Once a turn, this cam throws a pool cleaner's gearbox rocker into reverse, then lets it go. Use the cam's axis and the plane of its flat face; the rocker is in front.

The rocker's nose, a ball of radius 1.5, stays 13.5 mm outboard of the axis, which is to the right as seen from the rocker. At rest it is 1.6 above the axis with its tip 0.2 in front of the face; thrown, 6.2 above and 4.13 in front. It rises the way the cam turns. The throw runs from 50° to 70° of the cam's turn, the return from 80° to 100°.

The driving spindle ends at the face: 6 mm hexagon, 6.5 long, with 1.6 mm keys on two neighbouring flats, 3.6 from the axis. At 0° of the turn one key points straight up and the other is inboard of it. A 3 mm pin runs on through. Walls stand 17 mm from the axis; a boss, 2.3 behind the face.

The nose pushes with up to 66 N. One turn takes 43 s, under water. 100,000 a year.

The nose moves along the axis, so this is a face cam: a disc 33 mm across and 2.25 thick, within the walls and the boss. It is moulded in acetal, which slides on a plastic nose in water without grease.

The lobe stands 4.08 mm high, 0.05 short of the thrown nose. It lies on a ring from radius 12.2 to 16, under the nose's whole path.

The flanks differ because the nose swings 18° round the axis as it is thrown. On the way up it travels with the cam, so a flank only 1.5° long still spreads the throw over about 20°. On the way back it moves against the cam, so that flank is 38° long: 20 + 18.

A hub, 11.5 across and 6.5 long, grips the spindle with a hexagon of 5.95, a light press. Its two slots fit the keys in one position only, so the cam can't be fitted out of phase. About 2 mm of wall remains outside them.

The part in build123d (millimetres):

```python
"""Reverse cam A, about z, with its flat face at z = 0 and the rocker on the -z side. At 0° of its turn, outboard is -x and up is +y."""

import math
from build123d import *

DRAFT = 0.7  # degrees, on ribs, bosses and bores
HEX = 6
HEX_BORE = 6.05
PIN = 3
PULLEY_X = 8.5
SHAFT_Z = 103
CAM_Y = 149
CAM_Z = 82
CAM_R = 16.5
PIVOT_X, PIVOT_Z = PULLEY_X / 2, 71
TILT = math.degrees(math.atan2(PIVOT_X, SHAFT_Z - PIVOT_Z))
NOSE_Y, NOSE_ARM, NOSE_L, NOSE_R = 162.5, 15, 19, 1.5  # outboard, where the cams turn the way that a pushed nose swings
CAM_BASE, CAM_DISC, CAM_PLAY = 21, 2.25, 0.05  # from the pivot's plane
CAM_LIFT = CAM_BASE - CAM_PLAY - NOSE_R - (NOSE_L - NOSE_R) * math.cos(math.radians(TILT)) + NOSE_ARM * math.sin(math.radians(TILT))
SHIFT_ANGLE, REVERSAL = 20, {-1: 30, 1: 40}  # of the cam: for one change of direction, and from the start of one to the start of the next
NOSE_LEAD, CAM_LEAD = 7.2, 3.5  # of the cam: from the steep flank to the middle of the nose that it pushes, and the start that the other flank has
REVERSAL_START = {-1: 50, 1: 220}
CAM_KEYS = {-1: (30, 90), 1: (30, 150)}  # a reverse cam fits only its own side's spindle, and only in phase
X = Vector(1, 0, 0)
Z = Vector(0, 0, 1)
CUT = Mode.SUBTRACT


class Via(tuple):
    """The middle point of an arc in an outline."""

    def __new__(cls, u, v):
        return super().__new__(cls, (u, v))


def tan(degrees):
    return math.tan(math.radians(degrees))


def polar(r, degrees):
    return r * math.cos(math.radians(degrees)), r * math.sin(math.radians(degrees))


def at_z(z):
    return Plane.XY.offset(z)


def box(u0, u1, v0, v1):
    return [(u0, v0), (u1, v0), (u1, v1), (u0, v1)]


def inset(points, by):
    """The outline moved inward all round."""
    corners = [Vector(*p) for p in points]
    trios = list(zip(corners[-1:] + corners, corners, corners[1:] + corners[:1]))
    way = math.copysign(1, sum(b.cross(c).Z for _, b, c in trios))
    out = []
    for p, (a, b, c) in zip(points, trios):
        n, m = Z.cross(b - a).normalized(), Z.cross(c - b).normalized()
        q = b + (n + m) * (way * by / (1 + n.dot(m)))
        out.append(Via(q.X, q.Y) if isinstance(p, Via) else (q.X, q.Y))
    return out


def sketch(points, plane=Plane.XY):
    """A face from corners and the middle points of arcs."""
    spots, edges = [plane.from_local_coords((*p, 0)) for p in points], []
    for k, p in enumerate(points):
        if not isinstance(p, Via):
            a, b, c = (spots[(k + i) % len(spots)] for i in range(3))
            edges.append(Edge.make_three_point_arc(a, b, c) if isinstance(points[(k + 1) % len(points)], Via) else Edge.make_line(a, b))
    return Face(Wire(edges))


def lofted(*sections, ruled=True):
    """A solid through (outline, plane) sections."""
    return Solid.make_loft([sketch(*s).outer_wire() for s in sections], ruled)


def prism(points, plane, start, end, draft=0.0):
    """An outline drawn from plane(start) to plane(end), narrowing by the draft."""
    if draft:
        return lofted((points, plane(start)), (inset(points, abs(end - start) * tan(draft)), plane(end)))
    return Solid.extrude(sketch(points, plane(start)), plane(end).origin - plane(start).origin)


def cone(d, start, end, draft=DRAFT):
    way = Vector(end) - Vector(start)
    plane = Plane(start, z_dir=way)
    return Solid.make_cone(d / 2, d / 2 - way.length * tan(draft), way.length, plane) if draft else Solid.make_cylinder(d / 2, way.length, plane)


def turned(profile, origin=(0, 0, 0), axis=Z, seam=X):
    """A profile of (radius, height) revolved about an axis."""
    return Solid.revolve(sketch(profile, Plane(origin, seam, seam.cross(axis))), 360, Axis(origin, axis))


def pad(points, plane, start, end, mode=Mode.ADD, draft=DRAFT):
    """Feature: a drafted extrusion."""
    add(prism(points, plane, start, end, draft), mode=mode)


def peg(d, start, end, mode=Mode.ADD, draft=DRAFT):
    """Feature: a boss or cored hole, d across at its start."""
    add(cone(d, start, end, draft), mode=mode)


def hexagon(across, turn=0):
    return [polar(across / math.sqrt(3), turn + 60 * k) for k in range(6)]


def hex_bore(start, end, across=HEX_BORE):
    """Feature: the bore for a hexagon, with a lead-in at its start."""
    way = math.copysign(1, end - start)
    pad(hexagon(across), at_z, start, end, CUT, 0)
    pad(hexagon(across + 0.6), at_z, start, start + way * 0.5, CUT, 35)


def nose_angle(pushed):
    """Where a nose of the rocker meets its cam, about the cam's axis on side B."""
    tilt = math.radians(TILT if pushed else -TILT)
    return math.degrees(math.atan2(PIVOT_Z + (NOSE_L - NOSE_R) * math.sin(tilt) + NOSE_ARM * math.cos(tilt) - CAM_Z, NOSE_Y - CAM_Y))


def lobe(side, rise, fall, way):
    """Feature: a face cam's track. Its steep flank starts to throw the rocker over when the cam has turned through rise; its long one gives way from fall on."""
    low, high = nose_angle(False), nose_angle(True)
    front, back, tail_end = low - rise - NOSE_LEAD, high - fall + CAM_LEAD, low - fall - SHIFT_ANGLE + CAM_LEAD
    steps = math.ceil((front - back) / 40)
    marks = [(front + 1.5, 0), *((front + (back - front) * k / steps, CAM_LIFT) for k in range(steps)), *((back + (tail_end - back) * k / 3, CAM_LIFT * (1 - k / 3)) for k in range(4))]
    radials = [Vector(*polar(1, a if side > 0 else 180 - a)) for a, _ in marks]
    ring = turned([(12.2, -0.5 * way), (CAM_R - 0.4, -0.5 * way), (CAM_R - 0.55, (CAM_LIFT + 0.5) * way), (12.35, (CAM_LIFT + 0.5) * way)])
    add(ring & lofted(*((box(9, 20, -way, (h or -0.05) * way), Plane((0, 0, 0), u, u.cross(Z))) for u, (_, h) in zip(radials, marks))))


def cam_keys(side, start, end, gap):
    """The keys on the spindle's hexagon, or with a gap their slots."""
    return [Rot(0, 0, turn) * prism(inset(box(2.5, 3.6, -0.8, 0.8), -gap), at_z, start, end) for turn in CAM_KEYS[side]]


CAM_HUB = 6.5
side = -1

with BuildPart() as cam:
    peg(2 * CAM_R, (0, 0, 0), (0, 0, CAM_DISC), draft=0)
    peg(11.5, (0, 0, 0), (0, 0, -CAM_HUB))
    lobe(side, REVERSAL_START[side], REVERSAL_START[side] + REVERSAL[side], -1)
    hex_bore(-CAM_HUB, 0, HEX - 0.05)
    add(cam_keys(side, -CAM_HUB, 0, 0.1), mode=CUT)
    peg(PIN + 0.2, (0, 0, 0), (0, 0, CAM_DISC), CUT, 0)

result = cam.part
```
